Our machine's roll bar has two hoops of 40 mm tube, and something has to tie them together so that they don't fold fore and aft when the 1,860 kg machine rolls over.

Datum: the front hoop's foot, on the machine's centre plane. Both hoops' legs stand 390 mm out, to the tube's centre.
- Front hoop, rearward and up: (0, 0), (0, 120), (178, 240), (385, 662), with bends of 100 mm radius.
- Rear hoop: (472, 1) to (512, 662).
- Both cross over the top at 662 mm, with 100 mm bends at the shoulders.

The legs' feet are welded to plates at datum height. The hood lies inside the hoops, so nothing may reach inward past the tubes. Outside, between the legs, the tracks' drive motors come within 8 mm of the tubes' outer sides, up to 35 mm above datum. Take the machine's full weight, 18 kN, fore and aft at the top. Painted; one per machine, 300 a year.

Diagonal braces would need eight fitted joints. One sheet laid over the outside of both hoops ties them along their whole length and keeps the inside free. It is 3 mm S235, laser-cut flat and bent on the brake to an upside-down U.

The inner faces lie on the tubes' outer sides, and the outer faces pass the drive motors with 5 mm to spare. The shoulders are bent to 110 mm inside, tighter than the tubes' own outer 120, so the sheet stays clear of them there and seats on the flats.

Front and rear edges run along the tubes' centre lines, within 6 mm on the legs, so each can be welded on the tube's crown. The sides are 472 mm wide at the feet. At the top the hoops come together and the sheet narrows to 127 mm, its weakest place: 18,000 / (3 × 127) = 47 MPa in shear. Over the shoulders the front edge is cut on a curve that follows the raked hoop to within 10 mm. Whether the wide sides buckle must be tested.

CAD program (build123d, mm):

```python
"""Roll bar skin. x runs rearward, y to the right and z up; the brief's datum, the front hoop's foot, is at (920, 0, 495)."""

import math
from build123d import *

def oblong(u0, u1, v0, v1, r=0):
    return [(u0, v0, r), (u1, v0, r), (u1, v1, r), (u0, v1, r)]


LEFT, RIGHT = -1, 1
SIDES = {LEFT: "left", RIGHT: "right"}
BEND_RADIUS = {1.5: 2, 2: 3, 3: 6, 4: 8, 5: 10, 6: 14, 8: 25}  # inside, by plate thickness
HEIGHT = 1180
HOOP_D = 40
HOOP_BEND = 100
HOOP_Y = 390
ROLL_SKIN, ROLL_SKIN_BEND = 3, 110
HOOP_FOOT_Z, HOOP_TOP_Z = 495, HEIGHT - ROLL_SKIN - HOOP_D / 2
FRONT_HOOP = [(920, HOOP_FOOT_Z), (920, 615), (1098, 735), (1305, HOOP_TOP_Z)]
REAR_HOOP = [(1392, HOOP_FOOT_Z + 1.2), (1432, HOOP_TOP_Z)]
CUT, KEEP = Mode.SUBTRACT, Mode.INTERSECT


def ring_of(corners):
    """Each corner with the one before and the one after it."""
    return zip(corners[-1:] + corners[:-1], corners, corners[1:] + corners[:1])


def sense(corners):
    """+1 if the corners run anticlockwise."""
    return math.copysign(1, sum(c[0] * n[1] - n[0] * c[1] for _, c, n in ring_of(corners)))


def outline(corners, plane=Plane.XY):
    """A sketch of straight sides and rounded or chamfered corners."""
    corners, edges, ends = corners[::int(sense(corners))], [], []
    for before, corner, after in ring_of(corners):
        at, r = Vector(*corner[:2]), sum(corner[2:])
        a, b = (Vector(*before[:2]) - at).normalized(), (Vector(*after[:2]) - at).normalized()
        half = math.acos(max(-1, a.dot(b))) / 2
        back = r / math.tan(half) if r > 0 else -r
        ends.append((at + a * back, at + (a + b).normalized() * (r / math.sin(half) - r) if r > 0 else None, at + b * back))
    for _, (start, middle, end), following in ring_of(ends):
        if middle is not None:
            edges.append(Edge.make_three_point_arc(start, middle, end))
        elif (end - start).length > 1e-6:
            edges.append(Edge.make_line(start, end))
        if (following[0] - end).length > 1e-6:
            edges.append(Edge.make_line(end, following[0]))
    return plane * Face(Wire(edges))


def strip(path, t, plane=Plane.XY, radius=None):
    """The section of a bent sheet of thickness t about its middle line."""
    r, flanks = radius or BEND_RADIUS[t], {1: [], -1: []}
    ways = [(Vector(*q) - Vector(*p)).normalized() for p, q in zip(path, path[1:])]
    for point, a, b in zip(path, ways[:1] + ways, ways + ways[-1:]):
        for hand, flank in flanks.items():
            at = Vector(*point) + Vector(0, 0, hand).cross(a + b) * (t / 2 / (1 + a.dot(b)))
            flank.append((at.X, at.Y, 0 if a is b else r if a.cross(b).Z * hand > 0 else r + t))
    return outline(flanks[1] + flanks[-1][::-1], plane)


def side_plane(y):
    """u along x, v up; it faces left."""
    return Plane.XZ.offset(-y)


def window(corners, plane=Plane.XY, reach=50, mode=CUT):
    extrude(outline(corners, plane.offset(-reach)), 2 * reach, mode=mode)


def block(x0, x1, y0, y1, z0, z1, r=0, mode=Mode.ADD):
    """A block whose upright edges are rounded."""
    extrude(outline(oblong(x0, x1, y0, y1, r), Plane.XY.offset(z0)), z1 - z0, mode=mode)


y, top, r = HOOP_Y + (HOOP_D + ROLL_SKIN) / 2, HEIGHT - ROLL_SKIN / 2, ROLL_SKIN_BEND + ROLL_SKIN / 2
(x0, z0), (x1, z1) = FRONT_HOOP[-2:]
shoulder, back = x0 + (x1 - x0) * (top - r - z0) / (z1 - z0), REAR_HOOP[1][0]
with BuildPart() as part:
    extrude(strip([(-y, HOOP_FOOT_Z), (-y, top), (y, top), (y, HOOP_FOOT_Z)], ROLL_SKIN, Plane.YZ, ROLL_SKIN_BEND), back)
    window([FRONT_HOOP[0], *((*c, HOOP_BEND) for c in FRONT_HOOP[1:3]), (shoulder, top - r), (shoulder, 1200), (back, 1200), (back, top - r), (REAR_HOOP[0][0], HOOP_FOOT_Z)], side_plane(0), 500, KEEP)
    block(0, x1, r - y, y - r, 1100, 1200, mode=CUT)
    for side in SIDES:  # over the shoulders the front edge follows the hoop
        turn = Plane((shoulder, side * (y - r), top - r), x_dir=(0, side, 0), z_dir=(1, 0, 0))
        rake = [outline(oblong(r - 5, r + 5, -80, (x1 - shoulder) * k / 6), Plane.XZ.rotated((0, 0, side * 15 * k))).outer_wire() for k in range(7)]
        add(turn * Solid.make_loft(rake), mode=CUT)

result = part.part
```
